After each stroke of a foot pump, something must lift the pedal again. Design that spring. Positions are from the hinge axis, x to the rear and y up, with the pedal stowed.

- Hinge rod: 6 mm thick, 7.4 mm above the floor.
- Fixed anchor rod: 6 mm thick, parallel, at x 46.5, y 6.9.
- Two lever arms rise at 35 degrees, their webs' inner faces 67 mm apart. Their lower flanges reach 4.5 mm inward from the webs and can be pushed from below, about 47 mm from the hinge. Within 7 mm of the hinge the arms have no flanges.
- The arms travel from 1.5 degrees below this position to 48 above.
- Torque on the pair: at least 0.6 Nm with the pedal up, at most 2.5 Nm pressed.
- 50,000 strokes, outdoors.
- 200,000 a year.

Both arms need an equal push, so this is a double torsion spring in one piece. A middle loop goes over the anchor rod, a coil sits at each side on the hinge rod, and a hook catches under each arm.

The floor limits the coils. At 12 mm outside they clear it by 1.4 mm when centred, and by about 0.5 mm when they hang on the rod with the pedal up, where they are least wound. Low stress then needs length: 11.5 turns a side, with the loop between them, take 65 of the 67 mm between the webs.

The program draws the spring wound, as it sits with the pedal stowed. It must be formed with its outer legs 97 degrees further up than drawn. With 2.2 mm wire the pair then gives 1.05 Nm with the pedal up and 2.1 Nm pressed. Each coil's nominal stress is 1,050 / 1.045 = 1,005 MPa. I choose patented DH spring wire of about 1,920 MPa; cycling tests must confirm its life.

The outer legs slant 10 degrees inward to pass the flanges. A CNC wire former makes the spring, and phosphate gives it light rust protection.

CAD program (build123d, mm):

```python
"""Return spring, wound as fitted with the pedal stowed, not in its free shape.
The origin is on the hinge axis, midway between the arms: x to the rear, y across, z up (the brief's y)."""

from math import asin, atan2, cos, degrees, hypot, radians, sin, sqrt
from build123d import *

RAIL_RISE = 8.5
ARM_Y = 35.5
ARM_DEPTH = 15.5
ARM_NOSE = 14
ARM_RISE, ARM_FRONT, ARM_END, KNEE_OUTSIDE, KNEE_INSIDE = 35, 106, 268, 35, 60
PIN_D = 6
SPRING_WIRE = 2.2
COIL_R = 4.9
COIL_PITCH = 2.35
COIL_TURNS = 11
LOOP_R = 4.5
TOE_R = 5
LEG_SLANT = 10


def polar(start, angle, along, across=0):
    c, s = cos(radians(angle)), sin(radians(angle))
    return start[0] + along * c - across * s, start[1] + along * s + across * c


def heading(a, b):
    return degrees(atan2(b[1] - a[1], b[0] - a[0]))


ORIGIN = (0, 0)
CRANK = polar(ORIGIN, ARM_RISE, ARM_FRONT)
SPRING_ROD = polar(ORIGIN, RAIL_RISE, 47)


def bent_wire(d, start, ahead, toward, moves):
    """Wire formed by moves ("FEED", length), ("TURN", angle) and ("BEND", angle, radius[, pitch])."""
    at, ahead, toward = Vector(start), Vector(ahead), Vector(toward)
    with BuildPart() as wire:
        for word, size, *rest in moves:
            if word == "TURN":
                toward = toward.rotate(Axis((0, 0, 0), ahead), size)
                continue
            with BuildSketch(Plane(at, x_dir=toward, z_dir=ahead)):
                Circle(d / 2)
            path = Edge.make_line(at, at + ahead * size)
            if word == "BEND":
                radius, pitch = (*rest, 0)[:2]
                normal = ahead.cross(toward)
                path = Edge.make_helix(abs(pitch), abs(pitch) * size / 360, radius, lefthand=pitch < 0) if pitch else Edge.make_circle(radius, end_angle=size, start_angle=0)
                path = Plane(at + toward * radius, x_dir=-toward, z_dir=normal if pitch >= 0 else -normal) * path
                halves = int(size // 180) + 1
                path = Wire([path.trim(k / halves, (k + 1) / halves) for k in range(halves)])
                ahead, toward = (v.rotate(Axis((0, 0, 0), normal), size) for v in (ahead, toward))
            sweep(path=path, is_frenet=True)
            at = path @ 1
    return wire.part


def bar_corner(corner, before, after, across):
    """Where the edges of a cranked bar meet, so far across from its middle line."""
    return polar(corner, (before + after) / 2, 0, across / cos(radians(before - after) / 2))


def arm_edges(grow=0, past=0):
    """The arm from the side, grown all along its edges, and running on past its ends. It tapers from the knee to the hinge."""
    half, nose = ARM_DEPTH / 2 + grow, ARM_NOSE / 2 + grow
    return [polar(ORIGIN, ARM_RISE, -ARM_NOSE / 2 - past, -nose), (*bar_corner(CRANK, ARM_RISE, 0, -half), KNEE_INSIDE - grow),
            (ARM_END + past, CRANK[1] - half), (ARM_END + past, CRANK[1] + half),
            (*bar_corner(CRANK, ARM_RISE, 0, half), KNEE_OUTSIDE + grow), polar(ORIGIN, ARM_RISE, -ARM_NOSE / 2 - past, nose)]


def return_spring_path():
    """Double torsion spring: a hook under each arm, two coils on the hinge rod, and a loop over the spring rod.
    The outer legs slant inward, to pass the arms' lower flanges."""
    heel, knee = arm_edges()[:2]
    hook, over = polar(heel, heading(heel, knee), 53, -SPRING_WIRE / 2 - 0.1), (PIN_D + SPRING_WIRE) / 2
    outer = heading(ORIGIN, hook) - degrees(asin(COIL_R / hypot(*hook)))
    inner = RAIL_RISE + degrees(asin((COIL_R + over) / hypot(*SPRING_ROD)))
    wrap, tip, slant = 360 * COIL_TURNS + 180 + inner - outer, ARM_Y, radians(LEG_SLANT)
    outer_leg = (sqrt(hypot(*hook) ** 2 - COIL_R**2) - 1 - TOE_R * (1 + 2 * sin(slant))) / cos(slant)
    inner_leg = sqrt(hypot(*SPRING_ROD) ** 2 - (COIL_R + over) ** 2)
    toe = tip - LOOP_R - COIL_PITCH * wrap / 360 + outer_leg * sin(slant) - TOE_R * (2 * cos(slant) - 1)
    leg = [("FEED", toe), ("BEND", 90 + LEG_SLANT, TOE_R), ("FEED", outer_leg), ("TURN", 180), ("BEND", LEG_SLANT, TOE_R), ("FEED", 1)]
    moves = [*leg, ("TURN", 90), ("BEND", wrap, COIL_R, -COIL_PITCH), ("FEED", inner_leg),
             ("TURN", 180), ("BEND", 40, over), ("FEED", 1), ("TURN", 90), ("BEND", 180, LOOP_R), ("FEED", 1), ("TURN", -90), ("BEND", 40, over),
             ("FEED", inner_leg), ("TURN", 180), ("BEND", wrap, COIL_R, COIL_PITCH), ("TURN", -90), *leg[::-1]]
    return SPRING_WIRE, (hook[0], -tip, hook[1]), (0, 1, 0), (-cos(radians(outer)), 0, -sin(radians(outer))), moves


result = bent_wire(*return_spring_path())
```
